Enclose the half of a 690 V, 8 kV busbar joint that receives the next length, 20,000 a year. At the joint-centre plane it meets a carrier with 1.2 mm tongues, 5 mm long, 11.7 mm above each phase centre, and four 2.9 mm screws (44 mm out and 57 up, 38 out and 54 down from the casing's middle); phase clamps 77 mm wide at their cams in that plane, 74.2 elsewhere, 20.8 high and reaching 47.3 mm from it sit at 12.5 and 37.5 mm above and below the middle, an earth clamp at 61.5 mm up, and 8.2 mm cam journals turn in the plane. Blades 75 x 6 mm enter from an insulator face 57 mm away while a casing floor slides in 62.5 mm below the middle; an inverted length, its 75 mm wide earth blade, 1.5 mm thick at the tip, lying on that floor level with the other tips, must be stopped, and a fault pushes each phase with about 0.9 kN.

Each clamp gets its own cell, 77.4 x 22.2 mm, so insulation stands between all phases. The earth cell is open at the top. Flame-retardant PBT with 30% glass suits the voltage and the warmth, and one moulding forms all five cells. Its strength under the fault push is to be tested.

Walls between cells are at least 2.8 mm thick, except at the seam, where rebates 5.2 mm deep take the carrier's tongues, so no straight gap joins two phases at the seam. Half-round bearings there give the cam journals 0.3 mm of slack all round.

The end wall has mouths 76 x 7 mm, flared at 20 degrees to guide the blades. Beyond it, 2 mm barriers run on to within 0.2 mm of the insulator, which parts the blades where they would otherwise lie bare.

Two feet, 30 mm either side of the middle, reach down to within 0.7 mm of the incoming floor. An inverted earth blade strikes their ends 50.6 mm from the joint centre, before any phase blade enters. Four ears take the screws.

CAD program (FreeCAD, mm):

```python
"""Carrier cap. z = 0 is the joint-centre plane, with z toward the next length; y counts up from the casing's middle."""

import math

import FreeCAD as App
import Part
from FreeCAD import Vector

HEIGHT = 146
SHEET = 1
LIP_H = 9.5
FLOOR_Z = HEIGHT / 2 - LIP_H
DUCT_Z = FLOOR_Z - SHEET
FACE_X = 57
PLAY = 0.2
DRAFT = 1
DEEP_DRAFT = 0.5
BAR_W = 75
BAR_T = 6
BAR_PITCH = 25
BAR_ZS = [(k - 1.5) * BAR_PITCH for k in range(4)]  # L3, L2, L1, N
ROOT_R = 0.6
JOURNAL = 8.2
CARRIER_L, CARRIER_WALL, CARRIER_END, CELL = 50.6, 2.4, 3, (77.4, 22.2)
CARRIER_W, MOUTH = CELL[0] + 2 * CARRIER_WALL, (BAR_W + 1, BAR_T + 1)
TONGUE_T, TONGUE_L, BARRIER_T = 1.2, 5, 2  # the cell walls lap at the seam
EAR, EAR_Y, EAR_L, FOOT_Y = (7, 7), 44, 4, 30
EARS = [(s * y, z) for s in (-1, 1) for y, z in ((EAR_Y, 57), (EAR_Y - 6, -54))]
CUT_R = 1
SCREW_HOLE = 3.2  # tapping screw ST2.9


def outline(width, depth, z, r=0):
    """A centred rectangle at height z, with corners of radius r."""
    x, y = width / 2, depth / 2
    if not r:
        corners = [(-x, -y), (x, -y), (x, y), (-x, y), (-x, -y)]
        return Part.makePolygon([Vector(px, py, z) for px, py in corners])
    a, b = x - r, y - r
    up = Vector(0, 0, 1)
    return Part.Wire([
        Part.makeLine(Vector(-a, -y, z), Vector(a, -y, z)),
        Part.makeCircle(r, Vector(a, -b, z), up, 270, 360),
        Part.makeLine(Vector(x, -b, z), Vector(x, b, z)),
        Part.makeCircle(r, Vector(a, b, z), up, 0, 90),
        Part.makeLine(Vector(a, y, z), Vector(-a, y, z)),
        Part.makeCircle(r, Vector(-a, b, z), up, 90, 180),
        Part.makeLine(Vector(-x, b, z), Vector(-x, -b, z)),
        Part.makeCircle(r, Vector(-a, -b, z), up, 180, 270),
    ])


def boss(places, size, z0, z1, r=0, taper=0):
    """Makes a block at each place, of that size at z0 and narrowing toward z1."""
    inset = (z1 - z0) * math.tan(math.radians(taper))
    start = outline(size[0], size[1], z0, r)
    end = outline(size[0] - 2 * inset, size[1] - 2 * inset, z1, r - inset if r else 0)
    block = Part.makeLoft([start, end], True, True)
    return [block.translated(Vector(x, y, 0)) for x, y in places]


def pair(x, y=0):
    return [(-x, y), (x, y)]


PHASES = [(0, z) for z in BAR_ZS]
CELLS = PHASES + [(0, BAR_ZS[-1] + BAR_PITCH)]
BETWEEN = [(0, z + BAR_PITCH / 2) for z in BAR_ZS]


def carrier_hollow():
    """Four cells, an open one for the earth clamp, the cams' bearings and rebates for the carrier's tongues."""
    depth = CARRIER_L - CARRIER_END
    hollow = []
    for cell in boss(CELLS, CELL, 0, depth, CUT_R, DEEP_DRAFT):
        rim = [e for e in cell.Edges if e.CenterOfMass.z > depth - 0.1]
        hollow.append(cell.makeFillet(CUT_R / 2, rim))
    hollow += boss(CELLS, MOUTH, 0, depth)
    length = CARRIER_W + 2
    for x, y in PHASES:
        hollow.append(Part.makeCylinder(JOURNAL / 2 + 0.3, length, Vector(x + length / 2, y, 0), Vector(-1, 0, 0)))
    hollow += boss([(0, z + (CELL[1] + TONGUE_T) / 2) for z in BAR_ZS], (CARRIER_W + 2, TONGUE_T + 2 * PLAY), 0, TONGUE_L + PLAY, taper=DRAFT)
    return hollow[0].multiFuse(hollow[1:]).removeSplitter()


top, bottom = DUCT_Z - PLAY, BAR_ZS[0] - CELL[1] / 2 - CARRIER_WALL
foot = DUCT_Z + bottom + 1  # the feet end just clear of the incoming floor and bar an upturned earth blade
foot_z = foot / 2 - DUCT_Z + PLAY

carrier = boss([(0, (top + bottom) / 2)], (CARRIER_W, top - bottom), 0, CARRIER_L, 1.5, DEEP_DRAFT)[0]
carrier = carrier.cut(carrier_hollow())
carrier = carrier.cut(boss(CELLS, MOUTH, CARRIER_L - CARRIER_END, CARRIER_L, taper=-20))  # flared mouths
carrier = carrier.removeSplitter()

barriers = boss(BETWEEN, (CELL[0], BARRIER_T), CARRIER_L, FACE_X - PLAY, taper=DRAFT)  # they stop just short of the end insulator
carrier = carrier.multiFuse(barriers).removeSplitter()
roots = [
    e for e in carrier.Edges
    if abs(e.CenterOfMass.z - CARRIER_L) < 0.01
    and any(abs(e.CenterOfMass.y - y) < BARRIER_T / 2 + 0.1 for _, y in BETWEEN)
]
carrier = carrier.makeFillet(ROOT_R, roots)

feet = boss(pair(FOOT_Y, foot_z), (CARRIER_WALL, foot), 0, CARRIER_L, taper=DEEP_DRAFT)
carrier = carrier.multiFuse(feet).removeSplitter()
roots = [
    e for e in carrier.Edges
    if e.Length > foot
    and abs(abs(e.CenterOfMass.x) - FOOT_Y) < CARRIER_WALL / 2
    and abs(e.CenterOfMass.y - bottom) < 1
]
carrier = carrier.makeFillet(ROOT_R, roots)

carrier = carrier.multiFuse(boss(EARS, EAR, 0, EAR_L, 0, DRAFT)).removeSplitter()
carrier = carrier.cut([Part.makeCylinder(SCREW_HOLE / 2, EAR_L + 2, Vector(x, y, -1)) for x, y in EARS])

result = carrier
Part.show(result)
```
